- Job: ties a guide rail, a corner pulley tube and a motor to one side of a printer's base frame. Two a year, one for each side, in mirror-image places.
- Datum: frame centre; x away from the motors, y outward.
- Frame: 40 mm slotted members centred on y = 245 and x = ±245, taking 5/16-18 carriage bolts. The bolt at x = -245, y = 198.5 is also the beam's end stop.
- Rail: 24 mm wide, 410 long from x = -237.5, centred on y = 198.5. Ten no. 6 screws at 40 pitch from x = -207.5. It must lie straight.
- Corner tube: centred at 198.5, 198.5; four no. 6 screws on 28 × 28, two 3 mm pins 36 apart along x.
- Motor mount: four no. 10 screws on 31 × 31, centred on y = 246.7, adjustable from x = -304 to -294.
- Belt pull: 120 N at the motor, 45 mm above the plate's mid-thickness; 170 N at the corner.
- Keep clear inside y = 160.

Rail, corner tube and motor have to line up with each other, so one piece carries all three, and its holes, its slots, the first face's seat and the inner edge are milled in one set-up. I take 6.35 mm plate in 6061-T6.

The rail lies in a seat 1 mm deep and 24.3 mm wide. It is pushed against the inner flank, which keeps it straight. A second set-up cuts the same seat in the other face, so a plate turned over becomes the opposite side; 4.35 mm remains between the two. The turned-over plate's rail lies in this second seat, so for that cut the inner edge goes against a fence, which keeps the seat in line with the holes.

The corner's pins press into 2.98 mm holes. The no. 6 screws get 3.7 mm clearance, since pins and flank do the locating. Four slots, 5.2 mm wide with 10 mm of run, let the motor mount slide.

The plate runs on past the frame to x = -327 and widens to y = 272 under the mount. There the belts bend it with 120 × 45 = 5,400 N mm. At the cross member's two bolt holes 64 mm of width is left, so that is about 13 N/mm².

The part in FreeCAD (millimetres):

```python
"""Side plate. The back plate; turned over, it is the front one, so it has the rail's seat in both faces."""

import math
import FreeCAD as App
import Part
from FreeCAD import Vector

INCH = 25.4
SIDES = (1, -1)  # back, front
NO_6_CLEAR = 3.7
BOLT_CLEAR = 8.5
FRAME = 530
PROFILE = 40
MEMBER_AT = (FRAME - PROFILE) / 2
PLATE_T = INCH / 4
PLATE_X0, PLATE_X1 = -327, 264
PLATE_IN, PLATE_OUT = 179, 260
TAB_X, TAB_OUT, TAB_R = -265, 272, 3.5  # wider end under the motor mount
BOLT_IN = 205  # last bolt in a side member
TENSION_W, TENSION_X, TENSION_RUN = 5.2, -299, 10  # slots for a motor mount's screws
SEAT_DEEP, SEAT_PLAY, SEAT_R = 1, 0.3, 1.5  # a Y rail's seat, whose inner flank is the datum
DOWEL_SPAN = 36
DOWEL_TIGHT = 2.98
RAIL_W = 24
RAIL_PITCH = 40
Y_RAIL_Y, Y_RAIL_X0, Y_RAIL_L, Y_RAIL_END, Y_RAIL_HOLES = 198.5, -237.5, 410, 30, 10
BLOCK_ACROSS = 28
Y_BLOCK_ALONG = 28
AXLE_Y = 229
CORNER_X = 198.5
IDLER_D = 22
BELT_PITCH = 2
BELT_BACK = 0.38
PULLEY_TEETH = 20
PULLEY_R = PULLEY_TEETH * BELT_PITCH / (2 * math.pi)
ON_BACK = IDLER_D / 2 + BELT_BACK
MOTOR_HOLES = 31
MOTOR_Y = AXLE_Y + ON_BACK + PULLEY_R  # keeps the inner belt run parallel to the rail


def square(along, across):
    """The corners of a hole pattern."""
    return [(i * along / 2, j * across / 2) for i in SIDES for j in SIDES]


def holes(spots, diameter):
    """Cylinders through the plate."""
    return [Part.makeCylinder(diameter / 2, PLATE_T, Vector(x, y, 0)) for x, y in spots]


def slot(x, y):
    """A tension slot through the plate, centred on x, y."""
    a, r = TENSION_RUN / 2, TENSION_W / 2
    outline = Part.Wire([
        Part.LineSegment(Vector(x - a, y - r, 0), Vector(x + a, y - r, 0)).toShape(),
        Part.Arc(Vector(x + a, y - r, 0), Vector(x + a + r, y, 0), Vector(x + a, y + r, 0)).toShape(),
        Part.LineSegment(Vector(x + a, y + r, 0), Vector(x - a, y + r, 0)).toShape(),
        Part.Arc(Vector(x - a, y + r, 0), Vector(x - a - r, y, 0), Vector(x - a, y - r, 0)).toShape(),
    ])
    return Part.Face(outline).extrude(Vector(0, 0, PLATE_T))


def seat(z):
    """A rail's seat with its floor or mouth at z."""
    box = Part.makeBox(SEAT_L, SEAT_W, SEAT_DEEP, Vector(SEAT_X0, SEAT_Y0, z))
    upright = [e for e in box.Edges if e.BoundBox.ZLength > SEAT_DEEP / 2]
    return box.makeFillet(SEAT_R, upright)


PLATE_CORNERS = [(PLATE_X0, PLATE_IN), (PLATE_X1, PLATE_IN), (PLATE_X1, PLATE_OUT), (TAB_X, PLATE_OUT), (TAB_X, TAB_OUT), (PLATE_X0, TAB_OUT)]
STOP_BOLT = (-MEMBER_AT, Y_RAIL_Y)  # also stops the beam, and has no room for a washer
WASHER_BOLTS = [(MEMBER_AT, Y_RAIL_Y), *[(x, MEMBER_AT) for x in (-MEMBER_AT, -BOLT_IN, 0, BOLT_IN, MEMBER_AT)]]
PLATE_BOLTS = [STOP_BOLT, *WASHER_BOLTS]
RAIL_SCREWS = [(Y_RAIL_X0 + Y_RAIL_END + k * RAIL_PITCH, Y_RAIL_Y) for k in range(Y_RAIL_HOLES)]
TUBE_HOLES = square(Y_BLOCK_ALONG, BLOCK_ACROSS)
CORNER_SCREWS = [(CORNER_X + u, Y_RAIL_Y + v) for u, v in TUBE_HOLES]
DOWEL_HOLES = [(s * DOWEL_SPAN / 2, 0) for s in SIDES]
CORNER_DOWELS = [(CORNER_X + u, Y_RAIL_Y + v) for u, v in DOWEL_HOLES]
SEAT_X0, SEAT_Y0, SEAT_L, SEAT_W = Y_RAIL_X0 - SEAT_R, Y_RAIL_Y - RAIL_W / 2, Y_RAIL_L + 2 * SEAT_R, RAIL_W + SEAT_PLAY
MOTOR_SCREWS = square(MOTOR_HOLES, MOTOR_HOLES)
TENSION_SLOTS = [(TENSION_X + u, MOTOR_Y + v) for u, v in MOTOR_SCREWS]

outline = Part.makePolygon([Vector(x, y, 0) for x, y in PLATE_CORNERS + PLATE_CORNERS[:1]])
plate = Part.Face(outline).extrude(Vector(0, 0, PLATE_T))
tab_corner = Vector(TAB_X, PLATE_OUT, PLATE_T / 2)
plate = plate.makeFillet(TAB_R, [e for e in plate.Edges if e.CenterOfMass.distanceToPoint(tab_corner) < 1e-4])
plate = plate.cut(holes(PLATE_BOLTS, BOLT_CLEAR))
plate = plate.cut(holes(RAIL_SCREWS + CORNER_SCREWS, NO_6_CLEAR))
plate = plate.cut(holes(CORNER_DOWELS, DOWEL_TIGHT))
plate = plate.cut([slot(x, y) for x, y in TENSION_SLOTS])
plate = plate.cut([seat(0), seat(PLATE_T - SEAT_DEEP)])

result = plate.removeSplitter()
Part.show(result)
```
